Three poles of an indoor switch are earthed through copper terminals on its side, and this part joins them to the cubicle's earth, carrying 25 kA for 2 s. The terminals' Ø24 mm faces lie in one plane and take M8 bolts, 16 mm deep, at -350, 0 and 350 mm from the middle one; the cubicle's connection uses two M10 bolts on the same line at 515 and 545 mm, to the standard 30 mm bar end. An insulating shelf runs 18.4 mm below the terminals' centres and flange bolts end 32 mm above them. Each of the 600 switches a year takes one.

All five bolts lie on one line, so a straight length of flat copper will do: sawn, drilled and tinned, with no tool to pay for.

The bar end fixes the width at 30 mm, which fits above the shelf with 3.4 mm to spare. A thickness of 10 mm gives 297 mm² after its edges are rounded. At 25 kA that is 84 A/mm², and 84² × 2 × 0.0175 / 3.45 makes about 72 K of warming. The section falls to 207 mm² at the M8 holes and 187 mm² at the M10 holes, but only briefly, and the mating conductor lies against the bar there.

The bar is 925 mm long. It runs 15 mm past the first terminal's hole and 15 mm past the last M10 hole. The M8 holes are 9 mm, the M10 holes 11 mm. The 2 mm edge radii keep it safe to handle.

The model, in build123d:

```python
"""Earth bar. Joins the three earth terminals. Its origin lies on the middle one."""

from build123d import *

POLE_PITCH = 350
POLES = (-POLE_PITCH, 0, POLE_PITCH)
BAR_W, BAR_T, BAR_EDGE = 30, 10, 2
BAR_START_X, BAR_END_X = -POLE_PITCH - BAR_W / 2, 560
BAR_HOLES, BAR_HOLE_D = (15, 45), 11  # standard bar end 30
CLEAR = {4: 4.5, 6: 6.6, 8: 9}


def sideways(x, y, h):
    """The piece's z points to +y, its y up."""
    return Plane((x, y, h), x_dir=(-1, 0, 0), z_dir=(0, 1, 0)).location


with BuildPart() as part:
    with Locations((BAR_START_X, 0, 0)):
        Box(BAR_END_X - BAR_START_X, BAR_T, BAR_W, align=(Align.MIN, Align.MIN, Align.CENTER))
    fillet(part.edges().filter_by(Axis.X), BAR_EDGE)
    with Locations(*[sideways(x, BAR_T, 0) for x in POLES]):
        Hole(CLEAR[8] / 2, BAR_T)
    with Locations(*[sideways(BAR_END_X - x, BAR_T, 0) for x in BAR_HOLES]):  # standard bar end 30
        Hole(BAR_HOLE_D / 2, BAR_T)

result = part.part
```
